A sprayer's fan draws air through a guard of nearly concentric 3 mm steel wires, between 36 and 311 mm from the fan's axis. The guard needs six radial members to hold those wires and to fix it to the fan's inlet.

From the axis: an M5 screw with a 15 mm washer waits at 326 mm for each member. A steel disc, 76 mm across, covers the inner ends from outside. The wires lie in one plane, and the members cross them on the outside. The blades turn 32 mm behind the wires.

Design for a hand pushing on the middle with 50 N. Block as little air as you can. Wet leaves and spray collect on it.

That makes 1,800 a year.

Each member is a hairpin of 4 mm S235 wire. Its bend is the eye for the screw, so no tab has to be made and welded on. The centre-line radius of 4.7 mm leaves 5.4 mm inside for the M5. The eye is 13.4 mm wide outside, which the 15 mm washer covers.

Two parallel legs run from the screw inward to 20 mm from the axis, well under the disc. They lie flat on the rings and are resistance-welded at the crossings.

A 50 N push gives 8.3 N per hairpin. From the screw to the disc's edge is 288 mm, so the moment is 2.4 Nm. Two 4 mm wires have 12.6 mm³ together, which makes 190 MPa, below the 235 MPa yield. The middle gives by about 13 mm and stays clear of the blades. The guard won't carry a person's weight.

The part in build123d (millimetres):

```python
"""Guard spoke. A hairpin; its bend is the eye for the screw."""

from build123d import *

SPOKE_D = 4
SPOKE_BEND = 4.7
SPOKE_START = 20
GUARD_SCREW_R = 326
X = Vector(1, 0, 0)

with BuildPart() as part:
    with BuildLine() as path:
        Line((SPOKE_START, -SPOKE_BEND), (GUARD_SCREW_R, -SPOKE_BEND))
        CenterArc((GUARD_SCREW_R, 0), SPOKE_BEND, -90, 180)
        Line((GUARD_SCREW_R, SPOKE_BEND), (SPOKE_START, SPOKE_BEND))
    with BuildSketch(Plane((SPOKE_START, -SPOKE_BEND, 0), z_dir=X)):
        Circle(SPOKE_D / 2)
    sweep(path=path.wire())

result = part.part
```
